- Stands inside a drone's body over a landing leg and carries a lengthwise knock on the skid up to the deck.
- Datum: centre of the foot on a flat channel, z = 0; y lengthwise.
- Below: M4 threads in the leg's socket at y = ±26, under 4 mm of channel and plate. The screw heads are 7.6 mm across.
- Above: the deck's underside at z = 69, with a 3.4 mm hole on the axis.
- Room: along y the channel is flat for 61 mm between its bends. On one side a cable hole's edge lies 4.5 mm from the strut's mid-plane; at one of the two legs a 2 mm cable runs to it across the strut's place, at y = 0, z = 19.
- Load: 100 N along y, 445 mm below the datum, either way. Four other screws share it by an unknown amount.
- Dry, sealed space; low mass.
- Annual need: 500.

I size it as if it took the whole 100 N × 445 mm = 44.5 N m. The deck then pushes back with about 650 N at the top.

A tapering A-shape suits that, because its two legs work mainly in tension and compression. It narrows from 38 mm at the base to 10 mm at the top, round a window that leaves legs about 6 mm wide. Near the foot they carry some 1,250 N each, or 26 MPa. The cable passes through the window.

The foot is the weaker place. Each M4 screw holds 44.5 / 0.052 = 860 N, 7 mm out from the leg. On a section 8 wide and 6 high that gives 125 MPa, under half of 6061-T6's yield. The 3.25 mm corner radius still clears the screw head by 0.6 mm.

Thickness is 8 mm, which leaves 0.5 mm to the cable hole and metal round the M3 thread on top. The profile is laser-cut from plate; a jig guides the drilling and tapping.

The part in CadQuery (millimetres):

```python
"""Leg strut. Stands over a leg socket, and takes a fore-and-aft knock on the skid up into the deck."""

import cadquery as cq

PITCH = {2.5: 0.45, 3: 0.5, 4: 0.7}
CORE = {2.5: 2.05, 3: 2.5, 4: 3.3}  # tap drills
CLEAR = {2.5: 2.9, 3: 3.4, 4: 4.5}  # clearance drills
BODY_Z = 457
DECK_T = 2
FLOOR_TOP = BODY_Z  # top of the plate under the channel
DECK_TOP = 530
DECK_Z = DECK_TOP - DECK_T
STANDOFF_THREAD = 9
POCKET_R = 3.25
SOCKET_PITCH = 52
BRIDGE_T = 2
BRIDGE_TOP = FLOOR_TOP + BRIDGE_T
STRUT_T, STRUT_H, STRUT_FOOT, STRUT_FOOT_H, STRUT_BASE, STRUT_TOP = 8, DECK_Z - BRIDGE_TOP, 60, 6, 38, 10
STRUT_WINDOW, STRUT_WINDOW_TOP = (26, 9), 44


def core_depth(size, thread):
    return thread + 3 * PITCH[size]


def tapped(top, size, thread):
    """A blind hole that ends in the drill's point."""
    core, depth = CORE[size], core_depth(size, thread)
    return (
        cq.Workplane("XZ", origin=(0, 0, top))
        .polyline([
            (0, 0),
            (size / 2, 0),
            (size / 2, -thread),
            (core / 2, -thread),
            (core / 2, -depth),
            (0, -depth - 0.3 * core),
        ])
        .close()
        .revolve(360, (0, 0), (0, 1))
    )


def symmetric_plate(half):
    points = half + [(-y, z) for y, z in half[::-1]]
    return cq.Workplane("YZ").polyline(points).close().extrude(STRUT_T / 2, both=True)


foot, base, top = STRUT_FOOT / 2, STRUT_BASE / 2, STRUT_TOP / 2

window = (
    symmetric_plate([(STRUT_WINDOW[0] / 2, STRUT_FOOT_H), (STRUT_WINDOW[1] / 2, STRUT_WINDOW_TOP)])
    .edges("|X")
    .fillet(POCKET_R)
)

strut = (
    symmetric_plate([(foot, 0), (foot, STRUT_FOOT_H), (base, STRUT_FOOT_H), (top, STRUT_H)])
    .edges("|X")
    .filter(lambda e: abs(abs(e.Center().y) - base) < 0.01)
    .fillet(POCKET_R)
    .cut(window)
    .faces("<Z")
    .workplane(origin=(0, 0, 0))
    .pushPoints([(0, s * SOCKET_PITCH / 2) for s in (-1, 1)])
    .hole(CLEAR[4], STRUT_FOOT_H)
    .cut(tapped(STRUT_H, 3, STANDOFF_THREAD))
)

result = strut
```
